This is the main beam in the inner half of each wing on a 490 kg drone. Stations are measured along the span from the aircraft's centreline, on the beam's mid-height.

- Body: two plates 51.2 mm apart, with 0.5 mm peelable shims on both sides. Pins cross at 110 and 410, in bushes of 21.9 mm.
- Landing leg: bolts cross at 786 and 896, in 15.9 mm bushes.
- Outer beam: a packed stack 43.7 mm wide and 83.4 mm high slides inside from 1,020 outward. M8 bolts cross at 1,060 and 1,280.
- Strips of 7075, 4 x 50 mm at station 410, are bonded above and below.

At station 410 it sees 7.4 kN m upward and 0.64 kN m fore and aft. The wing leaves 94 mm of height at station 1,320. The room beyond the centreline belongs to the opposite wing's beam. Make 48 a year.

A straight box tube suits every neighbour: flat sides for the body plates, flat faces for the strips and a rectangular bore for the outer beam. At 48 a year stock tube needs no tooling, so it is sawn to 1,260 mm, from station 60 to 1,320, and drilled in a jig.

The section is 50 x 90 x 3 mm in 6061-T6. It leaves 0.6 mm for the shims on each side and a 44 x 84 mm bore for the stack.

At station 410 the tube alone would reach about 390 MPa and yield. With the strips it sees 191 MPa from lift and 45 MPa from thrust, 236 in all, against a minimum yield of 240. That leaves no room for weld-softened metal, so everything here is bonded or bolted.

All the cross holes lie at mid-height, where upward bending stresses the webs least. They are 22 mm for the pin bushes, 16 mm for the leg bushes and 8.1 mm for the splice bolts.

The model, in build123d:

```python
"""Inner spar."""

import math
from collections import namedtuple
from build123d import *

Drilled = namedtuple("Drilled", "at along d depth kind", defaults=["plain"])  # kind: plain, ream, ream blind, tap, tap through
PITCH = {3: 0.5, 4: 0.7, 5: 0.8, 6: 1, 8: 1.25, 10: 1.5, 12: 1}  # M12 is the fine thread of sensors and plugs
AFT = (0, 1, 0)
LEAD_IN = 0.5  # chamfer on turned ends and mouths
DIHEDRAL = 3
INNER_SPAR = (50, 90, 3, 60, 1320)
SPLICE_BOLTS = (1060, 1280)
WING_PINS = (110, 410)
SPAR_BUSH_HOLE = 22
LEG_BUSH_HOLE = 16
LEG_X = 840
SADDLE_BOLTS = 110


def rod(origin, way, d, length):
    return Solid.make_cylinder(d / 2, length, Plane(origin=origin, z_dir=way))


def lead_in(mouth, way, d):
    return Solid.make_cone(d / 2 + 2 * LEAD_IN, d / 2 - LEAD_IN, 3 * LEAD_IN, Plane(origin=Vector(mouth) - Vector(way) * LEAD_IN, z_dir=way))


def drill(holes):
    """Takes the holes out of the part that is being built."""
    for hole in holes:
        at, along = Vector(hole.at), Vector(hole.along).normalized()
        add(rod(at - along * 2, along, hole.d, hole.depth + 2), mode=Mode.SUBTRACT)
        if hole.kind.startswith("ream"):
            add(lead_in(at, along, hole.d), mode=Mode.SUBTRACT)
        if hole.kind == "tap":
            add(rod(at, along, round(hole.d - PITCH[hole.d], 1), hole.depth + 3 * PITCH[hole.d]), mode=Mode.SUBTRACT)


def tube(width, height, wall, start, end, holes=()):
    """Box tube along x."""
    with BuildPart() as part:
        with BuildSketch(Plane.YZ.offset(start)):
            Rectangle(width, height)
            Rectangle(width - 2 * wall, height - 2 * wall, mode=Mode.SUBTRACT)
        extrude(amount=end - start)
        drill(holes)
    return part.part


SPAR_BUSH_HOLES = [Drilled((s, -INNER_SPAR[0] / 2, 0), AFT, SPAR_BUSH_HOLE, INNER_SPAR[0] + 1) for s in WING_PINS]
SPLICE_HOLES = [Drilled((s, -INNER_SPAR[0] / 2, 0), AFT, 8.1, INNER_SPAR[0] + 1) for s in SPLICE_BOLTS]
SADDLE_AT = round(LEG_X / math.cos(math.radians(DIHEDRAL)))
SADDLE_SCREWS = [SADDLE_AT + side * SADDLE_BOLTS / 2 for side in (1, -1)]
LEG_BUSH_HOLES = [Drilled((s, -INNER_SPAR[0] / 2, 0), AFT, LEG_BUSH_HOLE, INNER_SPAR[0] + 1) for s in SADDLE_SCREWS]

result = tube(*INNER_SPAR, SPAR_BUSH_HOLES + LEG_BUSH_HOLES + SPLICE_HOLES)
```
